The breastbone of a dummy chest passes the pull on a shoulder rod into four pairs of ribs. Datum: z up from the board under the trunk, x backward, y = 0 the middle plane.

- M12 rod along y at x = 0, z = 469, locked by a nut (18 across flats) on each side. A cord may pull with 58 N, 316 mm out on one end: up to 18 N m.
- Ribs enter from both sides along y, centred at (x, z) = (-60, 488), (-74, 428), (-83, 382) and (-90, 334). Going forward, they tilt 3.5° up, 6.6° down, 6.1° down and 27° up.
- Rib ends are 6 mm along that tilt and 8 across it, 8 deep; the lowest pair is 12 x 10, 12 deep, and carries the most.
- The trunk's skin lies at x = -89 at the top rib and -113 at the lowest.
- Cast into foam afterwards. One a year.

For one piece with eight tilted sockets, printing in ABS needs no tooling. It prints on its side, so that the rod's hole stands upright and comes out round.

The side view is a bar 16 mm thick that runs through the four rib points. A web reaches back from its top to a 22 mm lug round the rod, just larger than the nut's corners. The whole piece is 30 mm wide: over that length, 18 N m becomes a couple of about 610 N on the 12.4 mm hole, before the nuts help.

The sockets are 0.3 mm larger than the rib ends, for cement. The lowest pair needs more room. Its socket measures 16 mm across the corners, as much as the bar is thick, so the bar's tip swells to a 24 mm boss that leaves 4 mm of wall there. Those two sockets are 12 deep and leave 6 mm between them.

The part in CadQuery (millimetres):

```python
"""Breastbone."""

import math
import cadquery as cq

SPINE_FOOT = (20, 24)  # x, z of the underside of L5
SPINE = {  # diameter, height, lean backward, thickness of the disc above; an adult's sizes
    "L5": (48, 26, -21, 11), "L4": (47, 26, -9, 11), "L3": (45, 26, 1, 9), "L2": (44, 25, 10, 9), "L1": (42, 24, 18, 8),
    "T12": (41, 24, 23, 8), "T11": (39, 23, 22, 8), "T10": (37, 23, 17, 7), "T9": (36, 22, 11, 6), "T8": (35, 21, 5, 6),
    "T7": (34, 20, -1, 6), "T6": (33, 20, -8, 6), "T5": (32, 19, -15, 5), "T4": (31, 18, -17, 5), "T3": (30, 18, -18, 5),
    "T2": (29, 17, -19, 5), "T1": (28, 16, -19, 0),
}
LEVELS = list(SPINE)
RIBS = {"T1": (55, -60, 488), "T3": (110, -74, 428), "T5": (135, -83, 382), "T10": (140, -90, 334)}  # half width; x, z at the breastbone
SOCKET_PLAY = 0.3
RIB_ENDS = {level: (12, 10, 12) if level == "T10" else (6, 8, 8) for level in RIBS}
BREASTBONE_W, BREASTBONE_T, ROD_LUG, BREASTBONE_TIP = 30, 16, 22, 24  # a boss at its tip takes the lowest ribs
ROD_Z = 469
ROD_HOLE = 12.4
SIDES = (-1, 1)


def sin(degrees):
    return math.sin(math.radians(degrees))


def cos(degrees):
    return math.cos(math.radians(degrees))


def stack_spine():
    """Where the middle of each vertebra and each disc lies on the S-curve."""
    x, z = SPINE_FOOT
    places = {}
    for level, upper in zip(LEVELS, [*LEVELS[1:], None]):
        _, height, lean, gap = SPINE[level]
        parts = [(level, height, lean)] + ([(upper + level, gap, (lean + SPINE[upper][2]) / 2)] if upper else [])
        for name, length, angle in parts:
            places[name] = cq.Vector(x + length / 2 * sin(angle), 0, z + length / 2 * cos(angle))
            x, z = x + length * sin(angle), z + length * cos(angle)
    return places


SPINE_AT = stack_spine()


def rib_line(level):
    """Length from spine to breastbone, and the place of the right rib: its x runs forward, its y outward."""
    root, tip = SPINE_AT[level], cq.Vector(RIBS[level][1], 0, RIBS[level][2])
    way = (tip - root).normalized()
    return (tip - root).Length, cq.Plane(origin=root, xDir=way, normal=way.cross(cq.Vector(0, 1, 0)))


def rib_sockets(level, width):
    """The two sockets for a pair of ribs in a bone of that width."""
    wide, thick, deep = RIB_ENDS[level]
    length, place = rib_line(level)
    return (
        cq.Workplane(place)
        .pushPoints([(length, side * width / 2) for side in SIDES])
        .box(wide + SOCKET_PLAY, 2 * deep, thick + SOCKET_PLAY)
    )


tips = [(x, z) for _, x, z in RIBS.values()]
half = BREASTBONE_W / 2

bone = (
    cq.Workplane("XZ")
    .polyline([(0, ROD_Z + ROD_LUG / 2), (tips[0][0], ROD_Z + ROD_LUG / 2), tips[1], (0, ROD_Z - ROD_LUG / 2)])
    .close()
    .extrude(half, both=True)
)
for a, b in zip(tips, tips[1:]):
    dx, dz = b[0] - a[0], b[1] - a[1]
    bone = bone.union(
        cq.Workplane("XZ")
        .pushPoints([((a[0] + b[0]) / 2, (a[1] + b[1]) / 2)])
        .slot2D(math.hypot(dx, dz) + BREASTBONE_T, BREASTBONE_T, math.degrees(math.atan2(dz, dx)))
        .extrude(half, both=True)
    )
bone = (
    bone
    .union(cq.Workplane("XZ").moveTo(*tips[-1]).circle(BREASTBONE_TIP / 2).extrude(half, both=True))
    .union(cq.Workplane("XZ").moveTo(0, ROD_Z).circle(ROD_LUG / 2).extrude(half, both=True))
    .cut(cq.Workplane("XZ").moveTo(0, ROD_Z).circle(ROD_HOLE / 2).extrude(BREASTBONE_W, both=True))
)
for level in RIBS:
    bone = bone.cut(rib_sockets(level, BREASTBONE_W))

result = bone
```
